A picking cart has two trays, one above the other, and a push handle at the rear. This is the upright at each rear corner that joins them.

Measure from the underside of the cart's lower frame. Frame tubes, 30 mm square, meet the post on its two inner sides from 0 to 30 mm and again from 570 to 600 mm. A round handle, 25 mm in diameter, runs across between the two posts with its centre at 769.5 mm. The post's top carries a plastic cap 4 mm high, which ends at 787 mm. The tray corners are notched round a 30 mm square.

Someone may push or pull the handle with 300 N in all. The upper tray carries 80 kg over four posts. Hands touch this part all day, and it is painted with the finished cart. 600 a year.

Square tube, 30 x 30 x 1.5 mm in S235, matches the frame tubes it meets. Every joint is then a flat butt with a simple weld, and the trays' notches fit it.

Take the handle's load at its worst, with the two rear posts alone standing up from the lower frame: 150 N × 740 mm = 111 Nm. The tube's section modulus is about 1,480 mm³, so that gives 75 MPa, against 235 MPa yield. In the finished cart the front posts and the upper frame share it. The tray's weight, about 200 N a post, hardly counts.

The post runs in one piece from the lower frame to the handle, 783 mm, so no joint lies in the bending path. It is sawn square at both ends. The end edges are broken before welding, and the plastic cap closes the top. The cart is powder coated as a whole.

The part in build123d (millimetres):

```python
"""Rear post."""

from build123d import *

DECK_TOP = 435
TUBE = 30
TUBE_WALL = 1.5
TUBE_R = 2.5
HANDLE_TOP = 1222
PLUG_T = 4
SLEEVE_HOLE = 10.2
LOOSE = {3: 3.4, 4: 4.5, 5: 5.5, 6: 6.6, 8: 9, 10: 11, 16: 17}
UP = (0, 0, 1)
LEFT = (-1, 0, 0)
RIGHT = (1, 0, 0)
REAR = (0, 1, 0)
STANDING = (Align.CENTER, Align.CENTER, Align.MIN)


def at(x=0, y=0, z=0, way=UP, across=None):
    """A place whose z points along way, and its x along across."""
    return Plane((x, y, z), across or (REAR if way[0] else RIGHT), way).location


def holes(places, d, depth=20, above=0):
    """Holes into the part in hand, from each place along its -z."""
    with Locations(*[place * Pos(0, 0, -depth) for place in places]):
        Cylinder(d / 2, depth + above, align=STANDING, mode=Mode.SUBTRACT)


def tube_section(size):
    with BuildSketch() as section:
        RectangleRounded(size, size, TUBE_R)
        RectangleRounded(size - 2 * TUBE_WALL, size - 2 * TUBE_WALL, TUBE_R - TUBE_WALL, mode=Mode.SUBTRACT)
    return section.sketch


length = HANDLE_TOP - PLUG_T - DECK_TOP
cross_holes = ()

with BuildPart() as tube:
    extrude(tube_section(TUBE), amount=length)
    for z in cross_holes:
        holes([at(TUBE / 2, 0, z, RIGHT)], LOOSE[6])
        holes([at(-TUBE / 2, 0, z, LEFT)], SLEEVE_HOLE)

result = tube.part
```
